Design the end closure of a roller-brush head, at the end without the drive. It holds the roller's bearing and shuts the hood against spray. All sizes are from the roller's axis.

- Floor: 28 mm below. The head sinks another 5 mm as the bristles wear.
- Hood: an aluminium section reaching 33 mm to each side and 39 up, its upper corners cut off from 24 up at the sides to 19 out at the top. Its end has M4 threads 26.5 mm to each side, 22 up.
- Bearing: flanged, 8 × 22 × 7, the flange 25 × 1.5. The flange sits on the hood's side, and the ring is pressed in.
- The roller presses on the floor with up to 70 N.
- On some heads a bracket of 2 mm sheet is held by two M4 screws 24 mm behind the axis, 11 above and 7 below.
- Water and detergent; 4,000 a year.

Half of 70 N is a small load, so the bearing's seat and the threads decide the thickness. At 5 mm the plate holds nearly all of the 5.5 mm of ring beyond the flange, and gives the bracket's M4 screws about 4 mm of thread.

The outline is flat, so I laser cut it from 5052 aluminium, which stands water uncoated; detergent is to be tested. A laser edge is too rough and tapered for a press fit, so the seat is reamed to 21.99 mm. The screw holes are drilled in the same jig, which keeps the roller square to the hood.

The plate is 66 wide and follows the hood's cut corners. Its lower edge is 22 mm below the axis, 6 above the floor, so 1 mm is left when the bristles are worn. The bracket's holes are in every plate, so one version fits all heads. They go right through into the hood, and would stand open on a head without the bracket: there an M4 × 5 set screw closes each of the two, set in threadlocker, as it has nothing to tighten against.

CAD program (FreeCAD, mm):

```python
"""Idle plate."""

import FreeCAD as App
import Part
from FreeCAD import Vector

HOOD_Y, HOOD_X, HOOD_Z, END_T = 168, 33, (-14, 39), 5
END_OUT, END_FOOT = HOOD_Y + END_T, -22
HOOD_PORTS = [(-26.5, 22), (26.5, 22)]
BEARING_SEAT = 21.99
RIGHT = Vector(0, 1, 0)
CLEAR = {3: 3.4, 3.5: 4.2, 4: 4.5, 5: 5.5, 8: 9, 10: 10.5, 12: 12.5}

SQUEEGEE_ARM_SCREWS = [(-24, 11), (-24, -7)]


def drill(places, d):
    """Cutters through the plate at (x, z) places."""
    return [Part.makeCylinder(d / 2, END_T + 2, Vector(x, HOOD_Y - 1, z), RIGHT) for x, z in places]


shape = [(HOOD_X, 24), (19, HOOD_Z[1]), (-19, HOOD_Z[1]), (-HOOD_X, 24)]  # the hood's cut corners

points = [Vector(x, HOOD_Y, z) for x, z in [(-HOOD_X, END_FOOT), (HOOD_X, END_FOOT), *shape]]
plate = Part.Face(Part.makePolygon(points + points[:1])).extrude(RIGHT * END_T)
corners = [e for e in plate.Edges if e.BoundBox.YLength > END_T / 2]
plate = plate.makeFillet(4, corners)

holes = drill([(0, 0)], BEARING_SEAT)
holes += drill(HOOD_PORTS, CLEAR[4])
holes += drill(SQUEEGEE_ARM_SCREWS, 4)  # M4; on a head without the bracket, set screws M4 x 5 close them

result = plate.cut(holes)
Part.show(result)
```
